A robot hand swings sideways on its wrist about this pin. The pin is fixed in the wrist's gimbal block and turns in the palm.

Measured along the axis from the gimbal's centre: the gimbal has a 6 mm reamed bore, with end faces at 7.3 mm front and rear. The palm has a bronze bush on each side, from 7.5 to 11.5 mm, 7.98 mm in the bore once pressed in. Black plastic washers round the gimbal's two end bosses take the thrust and leave the palm 0.05 mm of play each way. In front of the front bush is an open recess, 10.7 mm across. At the rear, a loose sleeve of 6 mm bore and 4.4 mm length serves as the journal; an M3 × 6 screw with a 1.5 mm washer bears on its end.

With 5 kg held on a fingertip, a bush presses on its journal with up to 500 N. The pin must not work loose as the hand swings ±25°. Indoors, 40 a year.

A pin that must stay fixed in the gimbal needs something to be clamped against, so it has a shoulder. The front 4.4 mm is a 7.94 mm journal, with 0.04 mm of play in its bush; behind it the shank drops to 5.99 mm for the reamed bore. The rear screw pulls the shoulder and the sleeve against the gimbal's two faces. The shank ends 0.3 mm inside the sleeve, so the washer bears on the sleeve and not on the pin.

A head 10.5 mm across and 1 mm thick stands 0.2 mm off the front bush. It does not rub, but it stops the bush from working out.

The rear screw is set in threadlocker, and the head is round and lies in the recess. With a plain head, only friction at the shoulder would keep the pin from turning with the screw, which might then not come out again. So the head has a screwdriver slot across the front, 1.2 mm wide and 0.5 mm deep, which leaves 0.5 mm of the head under it. A 1 × 5.5 mm blade holds the pin there while the screw is turned from the rear.

The front bush's 500 N act 2.2 mm in front of the shoulder, where the 5.99 mm shank sees about 52 MPa. Stainless 303 carries that and turns easily from bar.

The model, in CadQuery:

```python
"""Yaw pin. The front of its head is at z = 0, 12.7 mm in front of the gimbal's centre; +z points to the rear."""

import cadquery as cq

SLIP_FIT, RUN_FIT, PRESS_CLOSURE = 0.01, 0.04, 0.02   # g6 under a bearing's bore; play in a fitted bush; how far a bush's bore closes as it is pressed in
GIMBAL_BEARING = (6, 13, 5)
YAW_HALF = 6.3
LUG_IN = 7.5
YAW_HEAD_D, YAW_HEAD_H = 10.5, 1
YAW_SLOT_W, YAW_SLOT_DEPTH = 1.2, 0.5            # a screwdriver holds the pin here while the rear screw is turned
YAW_BUSH, YAW_BOSS_H = (8, 10, 4), 1             # bore, outside, length; the bosses carry the black washers, which take the thrust
THREAD_PITCH = {1.6: 0.35, 2: 0.4, 2.5: 0.45, 3: 0.5, 4: 0.7, 5: 0.8, 8: 1}   # coarse threads, but M8 is the fine one


def pilot_depth(d, depth):
    return depth + 1.5 * THREAD_PITCH[d] + 0.1


YAW_CLAMP, YAW_BUSH_END = YAW_HALF + YAW_BOSS_H, LUG_IN + YAW_BUSH[2]
PIVOT_BORE = GIMBAL_BEARING[0]
PIVOT_D = PIVOT_BORE - SLIP_FIT
YAW_END, YAW_JOURNAL_R = YAW_BUSH_END + 0.2, (YAW_BUSH[0] - RUN_FIT - PRESS_CLOSURE) / 2   # the head and the rear washer stand clear of the bushes
YAW_SHOULDER, YAW_PIN_L = YAW_HEAD_H + YAW_END - YAW_CLAMP, YAW_HEAD_H + 2 * YAW_END - 0.3
YAW_PIN_PROFILE = [(0, 0), (YAW_HEAD_D / 2 - 0.3, 0), (YAW_HEAD_D / 2, 0.3), (YAW_HEAD_D / 2, YAW_HEAD_H), (YAW_JOURNAL_R, YAW_HEAD_H), (YAW_JOURNAL_R, YAW_SHOULDER - 0.2),
                   (YAW_JOURNAL_R - 0.2, YAW_SHOULDER), (PIVOT_D / 2, YAW_SHOULDER), (PIVOT_D / 2, YAW_PIN_L - 0.4), (PIVOT_D / 2 - 0.4, YAW_PIN_L), (0, YAW_PIN_L)]
TAP_D, TAP_DEPTH = 3, 6.5

piece = (
    cq.Workplane("XZ")
    .polyline(YAW_PIN_PROFILE)
    .close()
    .revolve(360, (0, 0), (0, 1))
    .faces(">Z").workplane()
    .hole(TAP_D, TAP_DEPTH)
    .faces(">Z").workplane()
    .hole(TAP_D - THREAD_PITCH[TAP_D], pilot_depth(TAP_D, TAP_DEPTH))
)
slot = cq.Workplane("XY").box(YAW_HEAD_D + 1, YAW_SLOT_W, 2 * YAW_SLOT_DEPTH)   # slot across the head; half of this box is in front of it

result = piece.cut(slot)
```
